- One of two blades on a spraying drone's lift rotor that turns clockwise seen from above.
- Datum: the rotor's shaft. The blade pivots on an upright pin 48 mm out, so that it can fold for transport and swing straight in flight.
- At the pivot: a bronze bush of 12 mm outside diameter and 14 mm length, pressed into the blade. A slippery washer, 40 mm across, lies on each face. The hub plates leave 14 mm between the washers.
- Tip radius: 762 mm. The next rotor passes about 50 mm away.
- Lift: 152 N for each blade at 1,500 rpm in hover, 270 N at 2,000 rpm at peak.
- In forward flight the load rises and falls once a turn.
- Spray, grit and sun. Blades are replaced now and then, so they must be cheap and alike.
- 16,000 a year, plus spares.

Cheap, identical blades in this number point to injection moulding, here in nylon with 30 % glass, gated at the root and parted along the edges. The edges keep a 1 mm land for that.

The blade is widest, about 105 mm, near 220 mm radius. It twists for 690 mm of pitch, from about 26° there to 8° at the tip. Its thickness lies mostly in the front half, which moves the mass forward against flutter.

It weighs about 0.27 kg, so at 2,000 rpm it pulls 0.27 × 0.36 m × 209² = 4.2 kN. Through the eye some 280 mm² is left, at 15 MPa. The blade is moulded with 3° of upward cone, so that this pull works against the lift's bending.

The eye is 14 mm thick. A groove in each face leaves a 5 mm web, close to the shank's 5.8 mm, so that it cools evenly. Alternating load at the root still limits its life.

The model, in CadQuery:

```python
"""CW blade. The origin is the middle of the root eye, 48 mm out from the rotor's shaft; x points to the tip and z up."""

import math
import cadquery as cq

PIVOT_X = 48
ROOT_R = 20
ROOT_T = 14
ROTOR_D = 1524
ROTOR_PITCH = 690  # 540 N at 2,000 rpm
BLADE_ROWS = [(36, 30, 5.8), (58, 70, 5.8), (100, 68, 5.4), (150, 88, 5.8), (220, 104, 5.8), (320, 100, 5.8), (440, 88, 5.8), (560, 72, 5.6), (670, 56, 4.6), (730, 42, 3.8), (762, 20, 2)]  # radius, chord, thickness
AEROFOIL = [(0, 0), (0.08, 0.75), (0.25, 0.96), (0.5, 0.85), (0.75, 0.16), (0.92, 0.02), (1, 0)]  # shares of chord and thickness
ROOT_WEB, ROOT_GROOVE = 5, (9.4, 17.6)
BLADE_CONE = 3  # degrees upward, at which the centrifugal pull offsets most of the lift's bending
SIDES = (-1, 1)


def tan(angle):
    return math.tan(math.radians(angle))


def turned(points):
    """A revolve about z through (radius, z)."""
    return cq.Workplane("XZ").polyline(points).close().revolve(360, (0, 0, 0), (0, 1, 0))


def blade_row(radius):
    """Chord and thickness at a radius, faired through the rows."""
    k = max(i for i, row in enumerate(BLADE_ROWS[:-1]) if row[0] <= radius)
    before, a, b, after = (BLADE_ROWS[min(max(i, 0), len(BLADE_ROWS) - 1)] for i in range(k - 1, k + 3))
    h, t = b[0] - a[0], (radius - a[0]) / (b[0] - a[0])
    return [(1 + 2 * t) * (1 - t) ** 2 * a[i] + t * t * (3 - 2 * t) * b[i] + h * t * (1 - t) * ((1 - t) * (b[i] - before[i]) / (b[0] - before[0]) - t * (after[i] - a[i]) / (after[0] - a[0])) for i in (1, 2)]


def aerofoil(radius, hand):
    """(y, camber height, half thickness) from the leading to the trailing edge, both of which keep a land. Its mass lies well forward, against flutter."""
    chord, thickness = blade_row(radius)
    t = min(max((radius - 75) / 110, 0), 1)
    blend = t * t * (3 - 2 * t)
    slope = blend * ROTOR_PITCH / (2 * math.pi * max(radius, 190))
    width = chord / math.hypot(1, slope)
    rise = max(radius - BLADE_ROWS[1][0], 0) * tan(BLADE_CONE)
    points = []
    for u, share in AEROFOIL:
        form = share * blend + (4 * u * (1 - u)) ** 0.25 * (1 - blend)
        y = (0.5 - 0.15 * blend - u) * width
        points.append((hand * y, rise + y * slope + blend * 0.16 * chord * (u * (1 - u) - 0.2), 0.5 + (thickness / 2 - 0.5) * form))
    return points


BLADE_STATIONS = range(BLADE_ROWS[0][0], ROTOR_D // 2 + 1, 22)


def blade_section(radius, hand):
    """The closed wire of the aerofoil at a radius."""
    back, face = ([(y, z + s * t) for y, z, t in aerofoil(radius, hand)] for s in (1, -1))
    return (
        cq.Workplane("YZ", origin=(radius - PIVOT_X, 0, 0))
        .spline(back)
        .lineTo(*face[-1])
        .spline(face[::-1])
        .close()
        .val()
    )


def blade_eye():
    return turned([(0, -ROOT_T / 2), (ROOT_R - 0.15, -ROOT_T / 2), (ROOT_R, 0), (ROOT_R - 0.15, ROOT_T / 2), (0, ROOT_T / 2)])


def blade_core(side):
    """Half the bush's bore, and the groove in one face of the eye; the web between the grooves lies in line with the solid shank."""
    (hub, rim), bore, floor, top = ROOT_GROOVE, 5.96, ROOT_WEB / 2, ROOT_T / 2 + 1
    half = [(0, 0), (bore, 0), (bore, top), (hub - 0.1, top), (hub, floor + 0.6), (hub + 0.8, floor), (rim - 0.8, floor), (rim, floor + 0.6), (rim + 0.1, top + 1), (0, top + 1)]
    return turned([(r, side * z) for r, z in half])


hand = -1

blade = cq.Workplane(obj=cq.Solid.makeLoft([blade_section(radius, hand) for radius in BLADE_STATIONS]))
blade = blade.union(blade_eye())
for side in SIDES:
    blade = blade.cut(blade_core(side))

result = blade
```
